A small tracked chassis needs its underside closed and its eight road wheels carried. Datum: machine centre, x forward, y sideways, z up from the floor.

- Frame underside: z 11.5. In plan it is an H with 1.8 mm walls: two arms, x -69.7 to 76.5 and |y| 37.5 to 53.8, open along their outer sides and joined by a waist from x -38 to 38 with 18 mm corner radii. Its six bosses have pilots for 2.6 × 10 mm screws and end at z 28.3, at (-58, ±44.5), (15.5, ±36.3) and (37, ±36.3). At the last four, 1.8 mm gearbox ears lie under the bosses and must be clamped. Near their ends the gearboxes' outer faces stand at |y| 53.8.
- Wheels: 18 mm across, 4.6 mm bore, axes at z 11.5 and x -54, -15.7, 22.6, 60.9 on both sides. They span |y| 57.7 to 75.1; those at x 22.6 start at 59.6.
- Side panels: inner faces at |y| 75.3, with holes for 2 × 8 mm screws on the wheel axes. Track tension pulls their rear plates forward, 10 N a side; these plates' inner faces stand at x -68.2, leaning to -68.5 at |y| 54. The front plates' inner faces stand at x 74.8 or more.
- Load: 9 N over eight wheels, plus parcel drops.
- Nothing below z 8.
- 50,000 a year.

One ABS injection moulding does both jobs, so the wheels need no separate axles. The plate is 1.7 mm thick, with three cross ribs.

Eight 4.4 mm stubs leave the wheels 0.1 mm of radial play. Each starts at a shoulder 0.2 mm from its wheel and ends at the side panel, where a screw enters an 11 mm deep hole. The stub is then held at both ends. The mould parts through the stubs' axes, and side slides form these holes.

Six hollow towers reach up to the frame's bosses. Four stop at z 26.5 to clamp the 1.8 mm ears; the rear two reach 28.3. Each has a 1.6 mm screw seat near its top, so a 10 mm screw is long enough and its head lies deep inside.

The rear edge leans with the side panels' end plates and stands 0.07 mm off them. Track tension closes that gap, and the edge takes the pull. Beside the rear wheels' openings it is only a strip about 4.5 mm wide.

The part in CadQuery (millimetres):

```python
"""Bottom cover. Closes the undercarriage and carries the road wheels; the tracks' tension draws the side frames against its rear edge"""

import math
import cadquery as cq

DRAFT, PIN_DRAFT = 0.8, 0.6  # walls and bosses; ribs and core pins
LEAN, PIN_LEAN = (math.tan(math.radians(a)) for a in (DRAFT, PIN_DRAFT))
WALL = 1.8
RIB = 1.2
LEAD_IN = 0.3
ROLLER_PILOT = 1.6
BIG_CLEAR = 2.9
BIG_WELL = 5.4
GAUGE, TRACK_W = 130, 40
GUIDE_W = 14.6
ROLLER_X = [-54 + 38.3 * k for k in range(4)]
ROLLER_Z = 11.5
SHOE_T = 2.5
ROAD_R, STUB_D, STUB_ROOT_D, STUB_BORE = ROLLER_Z - SHOE_T, 4.4, 6, 11  # the wheels' radius; the stubs' diameter, their shoulders' diameter and the depth of their holes
ROAD_IN, NARROW_IN, NARROW_X = GUIDE_W / 2, 5.4, ROLLER_X[2]  # the tread's reach inward of the track's middle; less beside the motor
JOINT = 53.9
PANEL_IN = 75.3
SIDE_REAR = -70
SIDE_FRONT = 76.8
SIDE_WALL = 1.6
FRAME_BOTTOM = ROLLER_Z
COVER_T = 1.7
ARM_REAR, ARM_FRONT, ARM_IN, WAIST, WAIST_R = -69.7, 76.5, 37.5, 38, 18
EAR_X, EAR_Y, EAR_Z, EAR_T = (15.5, 37), 36.3, 28.3, 1.8  # the cover's screws clamp the drives by these ears
COVER_SCREWS = [(x, s * y) for s in (-1, 1) for x, y in ((-58, 44.5), *((x, EAR_Y) for x in EAR_X))]
COVER_WELL_T = 1.6
END_PLAY = 0.2
LID_OUT = 53.8


def turned(*profile, at=(0, 0), angle=360):
    """A profile of (radius, z) revolved about Z."""
    return (
        cq.Workplane("XZ")
        .polyline(profile)
        .close()
        .revolve(angle, (0, 0), (0, 1))
        .translate((*at, 0))
    )


def boss(at, d, root, tip):
    """A round boss, d across at its tip."""
    return turned((0, root), (d / 2 + LEAN * abs(tip - root), root), (d / 2, tip), (0, tip), at=at)


def hole(at, d, mouth, end, lean=PIN_LEAN, lead=LEAD_IN):
    """A cored hole, d across at its end, with a lead-in at its mouth."""
    r, way = d / 2, math.copysign(1, end - mouth)
    wide = r + lean * abs(end - mouth)
    return turned((0, mouth), (wide + lead, mouth), (wide, mouth + way * lead), (r, end), (0, end), at=at)


def pilot(at, d, mouth, end):
    """A tapping screw's hole, d across in the middle of the thread."""
    return hole(at, d - 2 * PIN_LEAN * max(abs(end - mouth) - 3, 0), mouth, end)


def rib(a, b, z0, z1, t=RIB):
    """A drafted rib from a to b."""
    length, lean = math.dist(a, b), PIN_LEAN * abs(z1 - z0)
    middle = ((a[0] + b[0]) / 2, (a[1] + b[1]) / 2, z0)
    return (
        cq.Workplane(cq.Plane(middle, (b[0] - a[0], b[1] - a[1], 0), (0, 0, 1)))
        .rect(length, t + 2 * lean)
        .workplane(offset=z1 - z0)
        .rect(length - 2 * lean, t)
        .loft(ruled=True)
    )


def frame_plan():
    """The H of the centre frame."""
    reach = JOINT - 0.1
    half = [(WAIST, ARM_IN), (ARM_FRONT, ARM_IN), (ARM_FRONT, reach), (ARM_REAR, reach), (ARM_REAR, ARM_IN), (-WAIST, ARM_IN)]
    points = half + [(x, -y) for x, y in half[::-1]]
    waist = cq.selectors.BoxSelector((-WAIST - 1, -ARM_IN - 1, -1), (WAIST + 1, ARM_IN + 1, 1))
    return cq.Sketch().polygon([*points, points[0]]).vertices(waist).fillet(WAIST_R)


def well_top(at):
    return EAR_Z - EAR_T * (at[0] in EAR_X)


def wheel_face(x):
    """The station of a road wheel's inner face."""
    return GAUGE / 2 - (NARROW_IN if x == NARROW_X else ROAD_IN)


def stub(x):
    """A road wheel's axle on the +y side, with a shoulder under the cover's top face; the side frame's screw goes into its end."""
    r, shoulder = STUB_D / 2, wheel_face(x) - END_PLAY
    return (
        turned((0, shoulder - 6), (1.5, shoulder - 6), (STUB_ROOT_D / 2, shoulder - 2), (STUB_ROOT_D / 2, shoulder), (0, shoulder), angle=180)
        .union(turned((0, shoulder - 0.3), (r, shoulder - 0.3), (r, PANEL_IN - LEAD_IN), (r - LEAD_IN, PANEL_IN), (0, PANEL_IN)))
        .cut(pilot((0, 0), ROLLER_PILOT, PANEL_IN, PANEL_IN - STUB_BORE))
        .rotate((0, 0, 0), (1, 0, 0), -90)
        .translate((x, 0, ROLLER_Z))
    )


top, under = FRAME_BOTTOM, FRAME_BOTTOM - COVER_T
rear, front, edge, root = SIDE_REAR + SIDE_WALL + 0.25, SIDE_FRONT - SIDE_WALL - 0.8, PANEL_IN - 0.2, JOINT - 2

cover = cq.Workplane(origin=(0, 0, top)).placeSketch(frame_plan()).extrude(-COVER_T)
for s in (-1, 1):
    side = (
        cq.Workplane(origin=(0, 0, top))
        .polyline([(rear - LEAN * (edge - root), s * root), (front, s * root), (front, s * edge), (rear, s * edge)])
        .close()
        .extrude(-COVER_T)
    )
    panes = (
        cq.Workplane(origin=(0, 0, top))
        .pushPoints([(x, s * (wheel_face(x) - 0.7 + TRACK_W / 2)) for x in ROLLER_X])
        .rect(2 * ROAD_R + 1.2, TRACK_W)
        .extrude(-COVER_T)
    )
    cover = cover.union(side).cut(panes)

for x in ROLLER_X:
    axle = stub(x)
    cover = cover.union(axle).union(axle.mirror("XZ"))

for at in COVER_SCREWS:
    cover = cover.union(boss(at, BIG_WELL + 2.8, top, well_top(at)))

ribs = (
    [rib((s * (WAIST - WALL - 1.05), -18), (s * (WAIST - WALL - 1.05), 18), top, top + 2.5, t=1.4) for s in (-1, 1)]
    + [rib((x - 2, s * (LID_OUT + 0.7)), (x + 2, s * (LID_OUT + 0.7)), top, top + 2.5) for s in (-1, 1) for x in (14, 72.4)]
    + [rib((x, -70), (x, 70), top, top + 4) for x in (-28, -4, 8)]
)
for r in ribs:
    cover = cover.union(r)

for at in COVER_SCREWS:
    seat = well_top(at) - COVER_WELL_T
    cover = cover.cut(
        turned((0, under), (BIG_WELL / 2 + 0.2, under), (BIG_WELL / 2, seat), (BIG_CLEAR / 2, seat),
               (BIG_CLEAR / 2, well_top(at)), (0, well_top(at)), at=at)
    )

result = cover
```
